- Two of these uprights, 70 mm apart between centres, form the spine of a standing robot. Cables pass between them and need 40 mm clear.
- Datum: the top of the foot plate. The underside of the cap plate is at 1,001 mm.
- Both end plates are steel and welded on, as are two shell plates at 323 to 327 and 722 to 726 mm.
- A board panel bolts to the rear faces with one M5 at 762 and one at 985 mm on each upright. Each bolt has a spacer sleeve of 8 mm outside diameter under its nut, in front.
- Worst load: a visitor pushes the robot's screen backwards with 100 N, 1,012 mm above the datum, shared by the pair.
- Dry indoor use.

Each upright carries 50 N at 1,012 mm, so 51 N·m at its foot. A 25 mm square tube with a 2 mm wall takes that at about 43 MPa, and the pair sways 5.5 mm. S235 welds readily to the plates, and flat sides make the fillets and the panel's seat simple. At 70 mm centres, 45 mm stays free for cables.

The tube is stock, sawn to 1,001 mm and drilled in a jig. At both bolt heights the rear wall has a 5.5 mm hole and the front wall an 8.5 mm one. The sleeve passes the front wall and bears on the inside of the rear wall, so the bolt clamps only that wall; otherwise tightening would squeeze the hollow section. The holes sit high up, where bending has fallen to a quarter of that at the foot.

The model, in build123d:

```python
"""Column tube. The panel's bolts clamp its rear wall only, through sleeves that pass the front one."""

from build123d import *

PLATE_T = 4
DECK_Z = 168
DECK_TOP = DECK_Z + PLATE_T
TUBE = 25
TUBE_WALL = 2
TUBE_R = 4
FOOT_T = 6
CAP_T = 6
BEAM_Z = 1185
TUBE_Z = DECK_TOP + FOOT_T
TUBE_L = BEAM_Z - CAP_T - TUBE_Z
PANEL_BOLT_Z = (940, 1163)
SLEEVE_D = 8
METRIC = {3: (0.5, 3.4), 4: (0.7, 4.5), 5: (0.8, 5.5), 6: (1, 6.6), 8: (1.25, 9), 10: (1.5, 10.5)}
DOWN = (Align.CENTER, Align.CENTER, Align.MAX)


def front(y):
    """The plane at y, looking forward; its coordinates are x and z."""
    return Plane.XZ.offset(-y)


def on(plane, spots=((0, 0),), z=0):
    """Places on a plane."""
    return [plane.location * Pos(x, y, z) for x, y in spots]


def holes(plane, spots, d, depth):
    with Locations(on(plane, spots)):
        Cylinder(d / 2, depth, align=DOWN, mode=Mode.SUBTRACT)


def clear(m):
    return METRIC[m][1]


TUBE_HOLES = [(0, z - TUBE_Z) for z in PANEL_BOLT_Z]

with BuildPart() as tube:
    with BuildSketch():
        RectangleRounded(TUBE, TUBE, TUBE_R)
        RectangleRounded(TUBE - 2 * TUBE_WALL, TUBE - 2 * TUBE_WALL, TUBE_R - TUBE_WALL, mode=Mode.SUBTRACT)
    extrude(amount=TUBE_L)
    holes(front(-TUBE / 2), TUBE_HOLES, clear(5), TUBE)
    holes(front(-TUBE / 2), TUBE_HOLES, SLEEVE_D + 0.5, TUBE_WALL)

result = tube.part
```
